The motor's power leads come up through its housing and must reach a socket that points left. Design the box between them.

x is right, y rearward, z up; z = 0 lies 0.8 mm above the housing's flat top.
- Housing: M4 threads at (±14.5, ±14.5); lead hole 23 diameter at y = -1; earth screw with lug at y = 16.3. A 1 mm gasket round the edge is to be squeezed to 0.8.
- Socket: shank 39.94 diameter, 12.5 long, with an O-ring; axis at z = 42, shoulder at x = -60. Two M4 dog-point screws with thread lock hold it, 8.5 from the shoulder, 25 degrees either side of the bottom.
- Lid: meets the box in a plane through x = -6, z = 30 that falls 40 degrees to the right; two M3 screws at y = ±21.5.

Contacts are pushed into the socket from behind, by hand. IP65, about 100 °C, 3,000 a year.

A square shaft on the housing meets a round barrel pointing left, with thin walls throughout. At this volume that is an A380 die casting, with one slide for the barrel's inside. Outer walls have 0.8 degrees of draft and inner ones 1.3; the wall is 3.7 mm at the foot, and the floor 4.8 where it stands on the housing.

The sloping lid plane leaves the box open above and to the right, so fingers can push contacts straight into the socket.

The foot is 48.6 mm square. Its middle, 39 square, is left 0.8 proud and sits metal to metal on the housing, so the screws cannot crush the gasket. One opening in the floor passes leads and earth lug together.

The socket's seat is bored to 40 H8, 13 deep, with a 0.8 lead-in for the O-ring. Behind it a 33 mm throat leaves a step. The set screws' holes lie under the barrel, out of sight. They enter the seat 5 mm behind the O-ring, so the thread lock must seal them: screws fitted dry would let water into the box. Ribs inside carry the lid's M3 threads and support its gasket beside them.

The model, in CadQuery:

```python
"""Power box."""

import math
import cadquery as cq

STOCK = 0.5  # left on castings for machining
BOX_W = 48.6
BOX_H = 67
BOX_SHOULDER = -47
BARREL_H, BARREL_D, BARREL_MOUTH = 42, 48.4, -60
SPLIT_AT = (-6, 30)
SPLIT_ANGLE = 40
LID_SCREW_Y = 21.5
BOX_WALL, BOX_FLOOR, BOX_SCREW_PITCH = 3.7, 4, 29
SOCKET_SEAT_D = 40
SOCKET_SEAT_L = 13
SOCKET_THROAT_D = 33
SOCKET_LEAD_IN = 0.8
SET_SCREW = (4, 5)
SET_SCREW_AT = -8.5
SET_SCREW_ANGLES = (155, 205)
DOG_TIP_R = 18.8
BOX_FOOT_W = 39
BOX_FOOT_R = 3
GASKET_GAP = 0.8
LID_SCREW_DEPTH = 7.5
PITCH = {2.5: 0.45, 3: 0.5, 4: 0.7, 5: 0.8, 6: 1, 8: 1.25, 10: 1.5}
CLEARANCE = {3: 3.4, 4: 4.5, 5: 5.5, 6: 6.6}


def polar(r, angle):
    return r * math.cos(math.radians(angle)), r * math.sin(math.radians(angle))


def tan(degrees):
    return math.tan(math.radians(degrees))


def rounded(width, height, r):
    return cq.Sketch().rect(width, height).vertices().fillet(r)


def turned(points, plane="XZ"):
    """A contour of (radius, height) turned about the plane's y axis."""
    return cq.Workplane(plane).polyline(points).close().revolve(360, (0, 0, 0), (0, 1, 0))


def beyond(plane, offset=0):
    """A block for cutting off all that lies above a plane."""
    return cq.Workplane(plane).workplane(offset=offset).rect(4 * BOX_W, 4 * BOX_W).extrude(2 * BOX_W)


def tap_drill(thread):
    return round(thread - PITCH[thread] + 0.01, 1)


def drill_depth(thread, depth):
    return depth + 3 * PITCH[thread]


def tapped(thread, depth):
    """A blind tapped hole down from z = 0, with the drill's point."""
    core, bottom = tap_drill(thread) / 2, drill_depth(thread, depth)
    return turned([(0, 0), (thread / 2, 0), (thread / 2, -depth), (core, -depth), (core, -bottom), (0, -bottom - core * tan(20))])


SPLIT = cq.Plane(
    origin=(SPLIT_AT[0], 0, SPLIT_AT[1]),
    xDir=(polar(1, -SPLIT_ANGLE)[0], 0, polar(1, -SPLIT_ANGLE)[1]),
    normal=(polar(1, SPLIT_ANGLE)[1], 0, polar(1, SPLIT_ANGLE)[0]),
)
BARREL = cq.Plane(origin=(BARREL_MOUTH, 0, BARREL_H), xDir=(0, 0, 1), normal=(0, -1, 0))  # section through the barrel, y outward


def box_half(z, inside=False):
    """Half the box's width at a height; its walls lean out by their draft."""
    return BOX_W / 2 - BOX_WALL + z * tan(1.3) if inside else BOX_W / 2 + z * tan(0.8)


def box_opening(z, grow=0):
    """The way for the leads and the earth lug through floor and gasket."""
    r, side, end = 15 + grow, 19 / 2 + grow, 10 + 20.6 / 2 + grow
    corner, root = 3 + grow, 2 - grow
    # Centre of the root fillet, and where it meets the circle
    cx = side + root
    cy = math.sqrt((r + root) ** 2 - cx**2)
    tx, ty = cx * r / (r + root), cy * r / (r + root)
    return (
        cq.Workplane(origin=(0, 0, z))
        .moveTo(side - corner, end)
        .lineTo(corner - side, end)
        .tangentArcPoint((-side, end - corner), relative=False)
        .lineTo(-side, cy)
        .tangentArcPoint((-tx, ty), relative=False)
        .threePointArc((0, -r), (tx, ty))
        .tangentArcPoint((side, cy), relative=False)
        .lineTo(side, end - corner)
        .tangentArcPoint((side - corner, end), relative=False)
        .close()
        .val()
    )


def box_room():
    """What the upper half of the die forms inside the box."""
    top, wall = BOX_H + 5, BOX_SHOULDER + 5.5
    room = (
        cq.Workplane(origin=(0, 0, BOX_FLOOR))
        .placeSketch(rounded(2 * box_half(BOX_FLOOR, True), 2 * box_half(BOX_FLOOR, True), 2))
        .extrude(top - BOX_FLOOR, taper=-1.3)
        .faces("<Z")
        .edges()
        .fillet(1)
    )
    trough = BARREL_D / 2 - 4
    room = room.union(
        cq.Workplane("YZ", origin=(wall - 2, 0, 0))
        .polyline([(-trough + 0.4, BARREL_H - trough), (trough - 0.4, BARREL_H - trough), (trough + 0.9, top), (-trough - 0.9, top)])
        .close()
        .extrude(-wall - 13)
        .edges("|X")
        .edges("<Z")
        .fillet(trough - 0.6)
    )
    room = room.cut(beyond(cq.Plane(origin=(wall, 0, BOX_H - 7), xDir=(0, 1, 0), normal=(-1, 0, -tan(1.5)))))
    # Ribs for the lid's screws, each with a narrower one that bears the gasket where it passes inside the screw
    for x, y, rib in ((-7.5, LID_SCREW_Y + 2, (15, 10.8, 2)), (SPLIT_AT[0], LID_SCREW_Y, (7.6, 9.4, 1.4))):
        for rib_y in (y, -y):
            room = room.cut(
                cq.Workplane(origin=(x, rib_y, 0)).placeSketch(rounded(*rib)).extrude(SPLIT_AT[1] + 12, taper=1.3)
            )
    return room


def box_casting():
    """As it leaves the die: parted along the lid's face, with a slide for the barrel."""
    top, r, foot = BOX_H + 5, BARREL_D / 2, -GASKET_GAP - STOCK
    opening_top = BOX_FLOOR + 1
    shoulder = (
        cq.Workplane("YZ", origin=(BOX_SHOULDER, 0, 0))
        .polyline([(-r, BARREL_H - 2), (r, BARREL_H - 2), (box_half(BARREL_H), BARREL_H), (box_half(top), top), (-box_half(top), top), (-box_half(BARREL_H), BARREL_H)])
        .close()
        .extrude(-BOX_SHOULDER - 20)
    )
    barrel = turned([(0, STOCK), (r - 0.5, STOCK), (r - 0.1, BARREL_MOUTH - BOX_SHOULDER), (r - 0.1, BARREL_MOUTH + 20), (0, BARREL_MOUTH + 20)], BARREL)
    opening = cq.Solid.makeLoft(
        [box_opening(foot, (opening_top - foot) * tan(2.5)), box_opening(opening_top)], True
    )
    return (
        cq.Workplane(origin=(0, 0, foot))
        .placeSketch(rounded(BOX_W, BOX_W, 1.5))
        .extrude(top, taper=-0.8)
        .union(shoulder)
        .union(barrel)
        .cut(beyond(SPLIT, STOCK))
        .cut(box_room())
        .cut(cq.Workplane(obj=opening))
        .cut(box_core_pin())
    )


def box_core_pin():
    """What the slide forms inside the barrel."""
    seat, throat = SOCKET_SEAT_D / 2, SOCKET_THROAT_D / 2
    return turned([(0, STOCK), (seat - 0.3, STOCK), (seat - 0.9, STOCK - SOCKET_SEAT_L), (throat + 0.3, STOCK - SOCKET_SEAT_L), (throat, -20), (0, -20)], BARREL)


seat = SOCKET_SEAT_D / 2
foot_pad = cq.Workplane().rect(BOX_FOOT_W, BOX_FOOT_W).extrude(-GASKET_GAP).edges("|Z").fillet(BOX_FOOT_R)
box = (
    box_casting()
    .cut(cq.Workplane(origin=(0, 0, -GASKET_GAP)).rect(2 * BOX_W, 2 * BOX_W).extrude(-2 * STOCK))
    .cut(cq.Workplane().rect(2 * BOX_W, 2 * BOX_W).extrude(-GASKET_GAP).cut(foot_pad))
    .cut(beyond(SPLIT))
    .cut(turned([(0, 5), (30, 5), (30, 0), (seat + SOCKET_LEAD_IN, 0), (seat, -SOCKET_LEAD_IN), (seat, -SOCKET_SEAT_L), (0, -SOCKET_SEAT_L)], BARREL))
    .cut(
        cq.Workplane()
        .rarray(BOX_SCREW_PITCH, BOX_SCREW_PITCH, 2, 2)
        .circle(CLEARANCE[4] / 2)
        .extrude(BOX_FLOOR + 1, both=True)
    )
)
for angle in SET_SCREW_ANGLES:
    up, across = polar(1, angle)
    dog_tip = cq.Plane(
        origin=(BARREL_MOUTH - SET_SCREW_AT, DOG_TIP_R * across, BARREL_H + DOG_TIP_R * up),
        xDir=(1, 0, 0),
        normal=(0, across, up),
    )
    box = box.cut(cq.Workplane(dog_tip).circle(SET_SCREW[0] / 2).extrude(2 * SET_SCREW[1]))
lid_screw = tapped(3, LID_SCREW_DEPTH).val()
for y in (LID_SCREW_Y, -LID_SCREW_Y):
    box = box.cut(cq.Workplane(obj=lid_screw.moved(SPLIT.location * cq.Location((0, y, 0)))))

result = box
```
